- Sliding surface under a rubber track's lower run, between the two wheels, for when the ground pushes the belt up.
- Carried by an aluminium floor 138 mm long, 130.8 wide and 3 thick at its end edges. Two feet run across it, from 49 to 65 mm either way of its mid-length. They leave 4 mm of each end edge free, and stand 9.25 mm above the datum where the chain passes. Datum: the floor's underside, its mid-length and its inner side edge. The outer side is open at assembly; the track frame then closes it, and the body closes the inner one.
- The belt covers the floor from 6.8 mm off the inner edge outward. Its tooth tips, 2.8 mm wide and 12.7 apart, pass 4.45 mm below the datum when the belt is straight. Its guide rib, 6.5 mm wide at the root, rises to 2.75 mm below, centred 69 mm from the inner edge.
- A drive chain passes about 12 mm above the datum over the rear end and may sag onto it.
- Wheels limit the length to ±79 mm.
- Up to 1.6 kN, with mud and grit.
- 3,000 a year, replaceable without special tools.

HDPE slides well, shrugs off grit and moulds cheaply. The sole is 4 mm thick, which leaves 0.45 mm to the belt's teeth when it lies against the floor. Its hooks have 0.3 mm of play, so it hangs lower and leaves only 0.15. On flat ground the teeth may brush it, but with no more than its own weight, about 0.75 N. Only the tooth tips bear on it, about ten at once and each 2.8 x 115 mm, so 1.6 kN makes about 0.5 MPa, still little for HDPE. Both ends thin to 1.5 mm over 9 mm, so the teeth ride up onto it instead of hitting an edge.

A groove 1.9 mm deep and 8.5 wide at its mouth lets the guide rib pass with 0.65 mm above it, or 0.35 when the shoe hangs on its hooks.

No screws: a 10 mm wall at each end carries two hooks that reach 3 mm over the floor's edge, and the shoe slides on from the open side. Windows in the sole under the hooks let the mould form them without slides. The rear wall's rounded top carries a slack chain. It stands 0.75 mm higher than the floor's feet beside it, or 0.45 when the chain presses the shoe down onto its hooks, and clears a tight chain by over 1 mm. An 8 mm wall would lie almost 4 mm under the chain and 1.25 mm lower than the feet, so a chain that sags by about 5 mm would drag on the aluminium too.

CAD program (build123d, mm):

```python
"""Wear shoe. A sole that lies under the aluminium floor at z = 0 and hooks over its edges; y runs outward. A slack chain runs on the top of its end wall."""

from build123d import *

HORN_H = 4
HORN_ROOT = 6.5
TOOTH_H = 2.3
SEGMENT_W = 26
SEGMENT_GAP = 7.5
WHEEL_Y, SEGMENT_PITCH = 67, SEGMENT_W + SEGMENT_GAP
HORN_Y = WHEEL_Y + 2 * SEGMENT_PITCH - SEGMENT_GAP / 2
WALL_Y = 56
ARM_T = 5
INNER_ARM_GAP = 0.2
INNER_ARM_Y = WALL_Y + INNER_ARM_GAP
SLOT_Y = INNER_ARM_Y + ARM_T
FRAME_Y = 192
FLOOR_L = 138
FLOOR_T = 3
SHOE_T, SHOE_PLAY, SHOE_RAMP, SHOE_TIP, SLIPPER_H = 4, 0.3, 9, 1.5, 10  # the end walls top the floor's feet, which are 9.25 high
HOOK_W, HOOK_REACH, HOOK_T, HOOK_PITCH = 14, 3.3, 3, 96


def span(x0, x1, y0, y1, radius=0):
    """A rectangle between its four edges."""
    with BuildSketch() as rectangle:
        with Locations(((x0 + x1) / 2, (y0 + y1) / 2)):
            RectangleRounded(x1 - x0, y1 - y0, radius) if radius else Rectangle(x1 - x0, y1 - y0)
    return rectangle.sketch


CORE_W = FRAME_Y - SLOT_Y
SHOE_WALL_X = FLOOR_L / 2 + SHOE_PLAY
SHOE_END_X, HOOK_Z = SHOE_WALL_X + SHOE_T, FLOOR_T + SHOE_PLAY
HOOK_YS = [(CORE_W + way * HOOK_PITCH) / 2 for way in (-1, 1)]


def hook_windows():
    """The openings under the shoe's four hooks, through which the mould forms them."""
    with BuildPart() as windows:
        with BuildSketch(Plane.XY.offset(HOOK_Z)):
            for y in HOOK_YS:
                add(span(SHOE_WALL_X - HOOK_REACH - 0.2, SHOE_WALL_X + 0.2, y - HOOK_W / 2 - 0.2, y + HOOK_W / 2 + 0.2))
        extrude(amount=HOOK_Z + SHOE_T + 1, dir=(0, 0, -1), taper=-1)
        mirror(about=Plane.YZ)
    return windows.part


near, far = SHOE_PLAY, CORE_W - SHOE_PLAY
with BuildPart() as shoe:
    extrude(span(-SHOE_END_X, SHOE_END_X, near, far), SHOE_T, dir=(0, 0, -1), taper=2)
    chamfer(shoe.edges().filter_by(Axis.Y).group_by(Axis.Z)[0], SHOE_RAMP, SHOE_T - SHOE_TIP, reference=shoe.faces().sort_by(Axis.Z)[0])
    with BuildPart() as wall:
        extrude(span(SHOE_WALL_X, SHOE_END_X, near, far), SLIPPER_H, dir=(0, 0, 1), taper=1.5)
        fillet(wall.edges().filter_by(Axis.Y).group_by(Axis.Z)[-1], 1.5)
        with BuildSketch(Plane.XY.offset(HOOK_Z)):
            for y in HOOK_YS:
                add(span(SHOE_WALL_X - HOOK_REACH, SHOE_WALL_X + 1, y - HOOK_W / 2, y + HOOK_W / 2))
        extrude(amount=HOOK_T, taper=1.5)
        mirror(about=Plane.YZ)
    add(hook_windows(), mode=Mode.SUBTRACT)
    # Groove for the belt's guide rib
    with BuildSketch(Plane.YZ):
        with Locations((HORN_Y - SLOT_Y, -SHOE_T)):
            Trapezoid(HORN_ROOT + 2, HORN_H - TOOTH_H + 0.2, 60, align=(Align.CENTER, Align.MIN))
    extrude(amount=SHOE_END_X, both=True, mode=Mode.SUBTRACT)

result = shoe.part
```
